- A hand screw that locks a lift-off stirrer motor on its spigot. Distances count outward from the spigot's axis; the screw lies radially.
- Spigot: 27 mm across, with a groove 6 mm wide whose floor is at 12.75 mm.
- The motor's column slides over the spigot and carries an M6 thread from 16.5 to 27 mm.
- The screw must press on the groove's floor, and free the column within two turns.
- The motor unit weighs 9 N; its turning reaction is taken elsewhere.
- Fingers only: about 0.4 N m.
- A fitting below ends 15.5 mm under the screw's axis, so the grip must swing inside that.
- Wiped with ethanol, used before and after every run.
- 200 a year.

Two turns of M6 draw the point back 2 mm, while the groove is only 0.75 mm deep, so the column is free well before that.

The point is a plain 4.6 mm dog, 3 mm long, which enters the 6 mm groove with 0.7 mm on each side and keeps the thread off its edges. The stem is 15.5 mm long. When the dog touches the groove's floor, the shoulder is still 1.25 mm off the column's thread boss, so the force always goes into the spigot. At 0.4 N m that is 400 / (0.2 × 6) = 330 N.

For fingers I leave a round wing, 24 mm across and 6 mm thick. It swings on a 12 mm radius and clears the fitting by 3.5 mm. Pressed about 20 mm apart, each finger gives 20 N.

I turn the whole key from 25 mm bar of 304 and then mill two flats for the wing. Its round edge is chamfered 2 mm at the outer end and 4 mm toward the stem. The mill alone would leave sharp edges round both flats, and fingers press there before and after every run. So these edges get a chamfer of 0.3 mm, at 45° to the flats.

The model, in CadQuery:

```python
"""Clamp key. z runs outward from the dog's tip, which bears on the groove's floor, 12.75 mm from the spigot's axis."""

import cadquery as cq

EDGE, EDGE_BREAK = 0.5, 0.3  # how far the flats run into the neck and the neck into the wing; the chamfer on milled edges
PITCH = {3: 0.5, 4: 0.7, 5: 0.8, 6: 1}  # metric coarse threads
KEY_STEM, KEY_NECK, KEY_L, KEY_D, KEY_T = 15.5, 2, 31, 24, 6


def rod(d, z0, z1):
    return cq.Workplane("XY", origin=(0, 0, z0)).circle(d / 2).extrude(z1 - z0)


def root(d, pitch):
    """Just under a thread's core."""
    return round(d - 1.4 * pitch, 1)


def stud(d, pitch, shoulder, tip):
    """An outside thread with its relief and chamfer."""
    core = root(d, pitch)
    thread = rod(d, tip, shoulder - max(2 * pitch, 1.5))
    thread = thread.faces("<Z").edges().chamfer((d - core) / 2)
    return thread.union(rod(core, tip, shoulder))


key = rod(KEY_D, KEY_STEM + KEY_NECK, KEY_L)
key = key.faces(">Z").edges().chamfer(2)
key = key.faces("<Z").edges().chamfer(4)
# The wing is cut out by a plate that follows the flats' outline 1 mm outside it; the plate's slopes chamfer the flats' edges.
low, half = KEY_STEM + KEY_NECK, KEY_T / 2
turned = [(KEY_D / 2 - 4, low), (KEY_D / 2, low + 4), (KEY_D / 2, KEY_L - 2), (KEY_D / 2 - 2, KEY_L)]
rim = [((r**2 - half**2) ** 0.5, z) for r, z in turned]
wing = cq.Workplane("YZ", origin=(-half, 0, 0)).polyline(rim + [(-y, z) for y, z in rim[::-1]]).close()
wing = wing.offset2D(1, "intersection").extrude(KEY_T)
wing = wing.faces("|X").edges().chamfer(1 + EDGE_BREAK)
key = key.intersect(wing)
key = key.union(rod(10, KEY_STEM, low + EDGE))  # the neck runs into the wing past its chamfer

sides = (
    cq.Workplane("XY", origin=(0, 0, KEY_STEM + KEY_NECK - EDGE))
    .rarray(KEY_D + KEY_T, 1, 2, 1)
    .rect(KEY_D, KEY_D)
    .extrude(KEY_L - (KEY_STEM + KEY_NECK - EDGE))
)
key = key.cut(sides)

key = key.union(stud(6, PITCH[6], KEY_STEM, 3))
key = key.union(rod(root(6, PITCH[6]), 0, 3))

result = key
```
